Join a stepper motor to the end cap of a linear axis and enclose the coupling between them. All distances run from the cap's face along the shaft. The cap has a spigot 25 mm across and 6.5 mm long, with a V-groove centred at 3.44 mm: 4.8 mm wide at the mouth, 2.2 mm at its floor, where it is 22.4 mm across. The motor's face must stand at 40.5 mm; it is NEMA 17, 42.3 mm square, with a 22 mm pilot 2 mm high and four M3 threads on a 31 mm square. The coupling sweeps 16 mm. Motor and controller weigh about 0.6 kg and hang free, and the drive should come off without reaching the motor's screws. 4,000 a year.

The shafts must line up, so both fits matter most: 25 mm for the spigot, 22 mm for the motor's pilot. The larger one is at the cap's end, so a boring tool reaches both from there in one clamping. Between them the die-cast A380 wall stays as cast and clears the coupling.

The motor's end is a 6 mm flange, 42.3 mm square, for four M3 screws. The body in front is 30.8 mm square with 4.4 mm cut corners, which leave 0.5 mm beside the screw heads.

Four radial M3 set screws hold the cap's end. They sit 4 mm from the face, 0.56 mm beyond the groove's middle, so that they press on the far flank and draw the housing against the cap. A standard M3 flat point is 1.75 to 2 mm across, so its edge reaches 1.44 to 1.56 mm from the groove's middle; the floor reaches 1.1 mm, and the edge meets the flank first. At 3.6 mm from the face it would reach only 1.04 to 1.16 mm, and a small point would land on the floor and draw nothing. Slackening the four screws frees the whole drive. The socket is 7 mm deep, 0.5 more than the spigot, so the faces meet first.

The model, in CadQuery:

```python
"""Coupling housing."""

import cadquery as cq

CAST_DRAFT = 0.5
STOCK = 0.4
LEAD_IN = 0.3
CLEARANCE = {2: 2.4, 2.5: 2.9, 3: 3.4}
SPIGOT_D = 25
SPIGOT_L = 6.5
SET_SCREW_X = 4  # far enough past the groove's middle for the smallest flat point to meet the far flank
HOUSING_L, HOUSING_W, HOUSING_CORNER, FLANGE_T, FLANGE_R = 40.5, 30.8, 4.4, 6, 1
SET_SCREW_TURNS = [-15 + 90 * i for i in range(4)]
MOTOR_W = 42.3
MOTOR_CORNER = 3.6
PILOT_D = 22
BOLT_SQUARE = 31
BOLTS = [(y * BOLT_SQUARE / 2, z * BOLT_SQUARE / 2) for y in (-1, 1) for z in (-1, 1)]


def ahead(x):
    """A sketch plane across the shaft that looks along +x."""
    return cq.Workplane("YZ", origin=(x, 0, 0))


def turned(points):
    """Revolves a half section: (x, radius) about X."""
    return cq.Workplane("XY").polyline(points).close().revolve(360, (0, 0), (1, 0))


def cut_square(width, corner, r):
    """A square with cut corners."""
    return (
        cq.Sketch()
        .rect(width, width)
        .vertices()
        .chamfer(corner)
        .reset()
        .vertices()
        .fillet(r)
        .reset()
    )


SOCKET_L, HOUSING_LIP = SPIGOT_L + 0.5, 4


def coupling_housing_casting():
    """Origin at the face that meets the cap; the motor lies towards -x."""
    end = -HOUSING_L - STOCK
    flange = (
        ahead(end)
        .placeSketch(cut_square(MOTOR_W, MOTOR_CORNER, 2))
        .extrude(FLANGE_T + STOCK, taper=CAST_DRAFT)
    )
    body = (
        ahead(FLANGE_T - HOUSING_L)
        .placeSketch(cut_square(HOUSING_W, HOUSING_CORNER, 1))
        .extrude(HOUSING_L - FLANGE_T + STOCK, taper=CAST_DRAFT)
    )
    housing = flange.union(body)
    shoulder = housing.faces("|X").faces(">X[1]").val()
    housing = housing.newObject(shoulder.innerWires()[0].Edges()).fillet(0.5)
    shoulder = housing.faces("|X").faces(">X[1]").val()
    housing = housing.newObject(shoulder.outerWire().Edges()).fillet(FLANGE_R)

    wide, narrow = SPIGOT_D / 2 - STOCK, PILOT_D / 2 - STOCK
    bore = turned([
        (STOCK, 0),
        (STOCK, wide + 0.15),
        (HOUSING_LIP - HOUSING_L, wide - 0.9),
        (HOUSING_LIP - HOUSING_L, narrow - 0.05),
        (end, narrow + 0.1),
        (end, 0),
    ])
    bore = bore.edges(cq.selectors.RadiusNthSelector(-2)).fillet(0.5)
    return housing.cut(bore)


wide, narrow = SPIGOT_D / 2 + 0.01, PILOT_D / 2 + 0.01
housing = (
    coupling_housing_casting()
    .intersect(ahead(-HOUSING_L).rect(2 * MOTOR_W, 2 * MOTOR_W).extrude(HOUSING_L))
    .cut(turned([
        (0, 0),
        (0, wide + LEAD_IN),
        (-LEAD_IN, wide),
        (-SOCKET_L, wide),
        (-SOCKET_L, narrow),
        (LEAD_IN - HOUSING_L, narrow),
        (-HOUSING_L, narrow + LEAD_IN),
        (-HOUSING_L, 0),
    ]))
    .cut(ahead(-HOUSING_L).pushPoints(BOLTS).circle(CLEARANCE[3] / 2).extrude(FLANGE_T + 0.3))
)

set_screw = cq.Workplane("XY", origin=(-SET_SCREW_X, 0, 16)).circle(3 / 2).extrude(-4.7)
for turn in SET_SCREW_TURNS:
    housing = housing.cut(set_screw.rotate((0, 0, 0), (1, 0, 0), turn))

result = housing
```
